A geared motor swings the upper body of a work robot through a large ring gear. This part goes on the gearbox shaft and drives that ring. Heights are from the ring's top face.

- Ring gear: external, straight teeth, module 5, 110 teeth, 20° pressure angle, from 0 down to −19.05 mm. Its teeth are 0.2 mm thinner than nominal.
- Shaft axis 325 mm from the ring's axis.
- Shaft 25 mm in diameter, with a shoulder at −23 and an end stop at +2.
- Key 8 mm wide and 21 mm long; its top is 15.5 mm from the shaft's axis.
- A turntable of 263 mm radius, on the ring's axis, lies above height 0.
- Torque 127 N m steady and 218 N m at peak, both ways, at 28 rpm.
- Indoors, teeth uncovered, some dust.
- Two a year.

With the axes 325 mm apart, module 5 gives 20 teeth, enough to avoid undercut. The blank is turned from C45, hobbed and blackened.

It fills the 25 mm between shoulder and stop, so it covers the ring's whole face with 2 mm to spare above and 4 mm below. The tips reach to 270 mm from the ring's axis and pass the turntable with 7 mm of room. The teeth are 0.2 mm thin, which makes 0.4 mm of backlash with the ring.

At peak the tooth force is 218 / 0.05 = 4.4 kN. Bending at the root is about 4360 / (19 × 5 × 0.32) = 143 MPa. The keyway's side is loaded harder: 15.9 kN on 3.7 × 21 mm, or 205 MPa. C45 carries both. The flanks are not hardened, so their wear needs inspection.

The part in build123d (millimetres):

```python
"""Pinion. z = 0 is its lower face, on the shaft's shoulder, 23 below the ring's top face."""

import math
from build123d import *

def polar(radius, angle):
    return radius * math.cos(math.radians(angle)), radius * math.sin(math.radians(angle))


MODULE = 5
PINION_TEETH = 20
BACKLASH = 0.2
PINION_W = 25
PINION_BORE = 25
PINION_KEY = (8, 3.3)


def gear_teeth(teeth, module=MODULE, backlash=BACKLASH, helix=0):
    """The cross section of an involute gear, 20 degrees, with a tooth on the x axis."""
    slant = math.cos(math.radians(helix))
    pitch = module * teeth / 2 / slant
    base, tip, root = pitch * math.cos(math.atan(math.tan(math.radians(20)) / slant)), pitch + module, pitch - 1.25 * module
    involute = lambda r: math.tan(a := math.acos(min(base / r, 1))) - a
    half = lambda r: math.degrees((math.pi * module / 2 - backlash) / slant / 2 / pitch + involute(pitch) - involute(r))
    start, edges = max(base, root), []
    for k in range(teeth):
        at = lambda r, s, k=k: polar(r, 360 * k / teeth + s * half(r))
        for s in (-1, 1):
            edges.append(Edge.make_three_point_arc(at(start, s), at(pitch, s), at(tip, s)))
            if root < base:
                edges.append(Edge.make_line(at(root, s), at(start, s)))
        edges += [Edge.make_line(at(tip, -1), at(tip, 1)), Edge.make_line(at(root, 1), at(root, -1, k + 1))]
    return Face(Wire(edges))


with BuildPart() as gear:
    with BuildSketch() as teeth:
        add(gear_teeth(PINION_TEETH))
        fillet([v for v in teeth.vertices() if Vector(v).length < MODULE * (PINION_TEETH / 2 - 1.2)], 2.6)  # as the hob leaves the roots
        Circle(PINION_BORE / 2, mode=Mode.SUBTRACT)
        Rectangle(PINION_BORE / 2 + PINION_KEY[1], PINION_KEY[0], align=(Align.MIN, Align.CENTER), mode=Mode.SUBTRACT)  # DIN 6885 keyway
    extrude(amount=PINION_W)

result = gear.part
```
